The torso of a kiosk robot is a white cylinder, 300 mm across. This piece is its front half, and carries the housing of a touch screen.

Heights are from its lower edge, angles from straight ahead.
- It meets a rear half at ±90 degrees. A collar begins at 296.
- It is screwed from outside to M4 threads in blocks of 147 mm radius, at ±83.5 degrees, heights 22 and 260. The seams must be adjustable by a few tenths.
- A shoulder housing of 38 mm diameter passes at ±90 degrees, height 295.
- The screen housing sits on the outside, held by M4 screws from within at ±32 degrees, heights 55 and 245. A hand may press the screen with 100 N.
- Leads up to 6 mm thick run from inside to screen and loudspeakers. A pull on them must not reach their terminals.

Ten a year, with no money for a mould.

A half cylinder curves one way only, so it can start as a flat sheet. I rout 3 mm white ABS with all its holes, since a laser would melt its edges and give off hydrogen cyanide, and bend it hot over a drum. The bend stretches the outer face by 1.5/148.5, about 1 per cent, and the colour needs no paint.

It is 294 mm high, which leaves 2 mm to the collar. The upper corners are notched to a 40 mm circle, 1 mm clear of the shoulder housings. The four edge screws have 4.8 mm holes, so the seams can be set before tightening; the screen housing's have 4.5 mm.

Screen and loudspeaker leads pass through 20 mm holes with grommets. Near each is a pair of 3 x 7 mm slots for a cable tie, which grips the lead against the shell and takes the pull. The screen housing bears on the shell, so a pressing hand does not load its screws in tension.

CAD program (CadQuery, mm):

```python
"""Front shell. Straight ahead is +x; z counts from the floor under the robot, so the lower edge lies at 505."""

import math
import cadquery as cq

SHELL_T = 3
SEAM = 0.3
CLEAR = {2: 2.4, 3: 3.4, 4: 4.5, 5: 5.5, 8: 8.4}
SHELL_HOLE = 4.8
GROMMET_HOLE = 20
TIE_WEB = 13
TORSO_R, TORSO_Z, SHOULDER_Z = 150, 505, 800
SHELL_SCREW_TURN, SHELL_SCREW_Z = 6.5, (527, 765)  # degrees from the seam, heights
AXLE_NOTCH = 40
COLLAR_SEAM = 2
SHELL_LEADS = {"screen": (0, 760, 665), "speakers": (-18, 690, 645), "stop": (0, 630, 672)}
SHELL_TIE_SLOT, SHELL_TIE_PLAY = (3, 7), 0.2
SCREEN_SCREW_TURN, SCREEN_SCREW_Z = 32, (560, 750)
UP = (0, 0, 1)


def sin(angle):
    return math.sin(math.radians(angle))


def cos(angle):
    return math.cos(math.radians(angle))


def polar(r, angle):
    return r * cos(angle), r * sin(angle)


def radial(r, angle, z):
    """A workplane that faces outward, with its x upward."""
    return cq.Workplane(cq.Plane((*polar(r, angle), z), UP, (*polar(1, angle), 0)))


def shell_screws():
    return [(side * (90 - SHELL_SCREW_TURN), z) for side in (1, -1) for z in SHELL_SCREW_Z]


def screen_screws():
    return [(side * SCREEN_SCREW_TURN, z) for side in (1, -1) for z in SCREEN_SCREW_Z]


def shell_grommets(*leads):
    return [SHELL_LEADS[lead][:2] for lead in leads]


def tie_slots(*leads):
    """Turn, height and size of the two slots in a shell for each lead's tie."""
    apart = math.degrees(((TIE_WEB + SHELL_TIE_SLOT[0]) / 2 - SHELL_TIE_PLAY) / TORSO_R)
    return [(SHELL_LEADS[lead][0] + side * apart, SHELL_LEADS[lead][2], SHELL_TIE_SLOT) for lead in leads for side in (1, -1)]


def holes(body, d, places, depth, out=1):
    """Holes that run inward at each turn and height, from a little outside the wall."""
    for turn, z in places:
        body = body.cut(radial(TORSO_R + out, turn, z).circle(d / 2).extrude(-(depth + out)))
    return body


def half_tube(z0, z1, screws):
    """Half of the torso's wall, on the +x side, notched for the shoulders' housings."""
    inner_r = TORSO_R - SHELL_T
    outer_y = math.sqrt(TORSO_R**2 - SEAM**2)
    inner_y = math.sqrt(inner_r**2 - SEAM**2)
    half = (
        cq.Workplane("XY", origin=(0, 0, z0))
        .moveTo(SEAM, -outer_y)
        .threePointArc((TORSO_R, 0), (SEAM, outer_y))
        .lineTo(SEAM, inner_y)
        .threePointArc((inner_r, 0), (SEAM, -inner_y))
        .close()
        .extrude(z1 - z0)
    )
    half = holes(half, AXLE_NOTCH, [(turn, SHOULDER_Z) for turn in (90, 270)], 3 * SHELL_T)
    return holes(half, SHELL_HOLE, screws, SHELL_T + 1)


def shell_slots(body, slots):
    for turn, z, (width, length) in slots:
        body = body.cut(radial(TORSO_R + 1, turn, z).slot2D(length, width).extrude(-SHELL_T - 2))
    return body


shell = half_tube(TORSO_Z, SHOULDER_Z - COLLAR_SEAM / 2, shell_screws())
shell = holes(shell, CLEAR[4], screen_screws(), SHELL_T + 1)
shell = holes(shell, GROMMET_HOLE, shell_grommets("screen", "speakers"), SHELL_T + 1)
shell = shell_slots(shell, tie_slots("screen", "speakers"))

result = shell
```
